This is the suspension arm of a delivery robot: hub motor in front, castor behind, chassis pivot between. Datum is the wheel axle; heights are from it.

- Motor shaft: 20 mm, with level flats 18 mm apart, crossing the arm. Peak torque 18 N m.
- Shaft cap: 60 mm long, 15 mm thick, underside at +9 mm, four M6 at ±11 mm across and ±20 mm fore and aft of the axle.
- Pivot: 190 mm behind, 8.5 mm below; two bushes of 22 mm outside diameter.
- Castor plate: sits on top at +13.5 mm, M6 at ±9 mm across, 172 and 234 mm behind.
- Spring: 32 mm diameter, 55 mm ahead, lower end at +5.5 mm, 126 N.
- Rubber stops on the spring's axis, faces at +27.5 and -48.5 mm, must end the swing at 5° each way.

The wheel pushes up with 355 N, 70 mm outboard; the castor with 281 N, 40 mm outboard and 130 mm behind the pivot. The arm passes an opening 46 mm wide and 60 mm high, centred 6.5 mm below the axle. 100 a year, indoors.

A straight 40 x 40 mm bar of 6061-T6, 320 mm long, passes the opening and reaches every interface. At 100 a year I saw it to length and mill only where something mates, then anodise it.

The shaft lies in a groove 20.2 mm wide. The groove is 17.5 mm deep, 0.5 mm less than the flats, so a screwed cap bears on the shaft and not on the arm. The full 40 mm of width grips the flats against motor torque and keeps the two bushes well apart against the outboard loads.

The spring sits in an 8 mm pocket. Pocket floor and underside are then both 22 mm from their rubber stops, which is 5° at 245 mm from the pivot.

At rest, bending is greatest at the pivot bore: 355 x 0.19 - 126 x 0.245 = 36.6 N m, about 5 MPa in the metal left round it. Clamping and bearing lengths set the section, not strength.

The model, in build123d:

```python
"""Wheel carrier. A rocker of square bar: the motor's shaft lies across its front arm, the castor's foot on its tail, and the chassis rests on the pivot between them.

Here z is measured from the floor, with the wheel axle at z = 86.5; y runs from the axle to the rear.
"""

from build123d import *

PLAY = 0.2  # the groove is this much wider than the motor's shaft
TYRE_D = 173
AXLE_Z = TYRE_D / 2
SHAFT_D = 20
SHAFT_FLATS = 18
PIVOT_Y = 190
PIVOT_Z = 78
CARRIER_W = 40
CARRIER_H = 40
CARRIER_Y = (-75, 245)
CAP_L, CAP_T, CAP_GAP, CAP_HOLES, CAP_TAP = 60, 15, 0.5, (22, 40), 18
FOOT_Y = 203
FOOT_HOLES = (18, 62)
BUSH_D = 22
SPRING_Y = -55
SPRING_POCKET = 8
SPRING_D = 32
CASTOR_H = 100
CAP_Z = AXLE_Z + SHAFT_FLATS / 2
GROOVE = SHAFT_FLATS - CAP_GAP
ON_BASE, HANGING = (Align.CENTER, Align.CENTER, Align.MIN), (Align.CENTER, Align.CENTER, Align.MAX)
SIDES = (1, -1)


def grid(pitch, about=(0, 0)):
    """The corners of a hole pattern."""
    return [(about[0] + i * pitch[0] / 2, about[1] + j * pitch[1] / 2) for i in SIDES[:1 + bool(pitch[0])] for j in SIDES[:1 + bool(pitch[1])]]


FOOT_SCREWS = grid(FOOT_HOLES, (0, FOOT_Y))

with BuildPart() as carrier:
    with Locations((0, sum(CARRIER_Y) / 2, CASTOR_H)):
        Box(CARRIER_W, CARRIER_Y[1] - CARRIER_Y[0], CARRIER_H, align=HANGING)
    with Locations((0, PIVOT_Y, PIVOT_Z)):
        Cylinder(BUSH_D / 2, CARRIER_W, rotation=(0, 90, 0), mode=Mode.SUBTRACT)  # H7
    chamfer(carrier.edges().filter_by(GeomType.CIRCLE), 0.5)
    with Locations((0, SPRING_Y, CASTOR_H)):
        Hole((SPRING_D + 1) / 2, SPRING_POCKET)
    with Locations((0, 0, CAP_Z - CAP_GAP)):  # the step for the cap, and the groove for the shaft
        Box(CARRIER_W, CAP_L + 1, CAP_T, align=ON_BASE, mode=Mode.SUBTRACT)
        Box(CARRIER_W, SHAFT_D + PLAY, GROOVE, align=HANGING, mode=Mode.SUBTRACT)
    with Locations(*[(x, y, CAP_Z - CAP_GAP) for x, y in grid(CAP_HOLES)], *[(x, y, CASTOR_H) for x, y in FOOT_SCREWS]):
        Hole(3, CAP_TAP)
        Hole(2.5, CAP_TAP + 4)

result = carrier.part
```
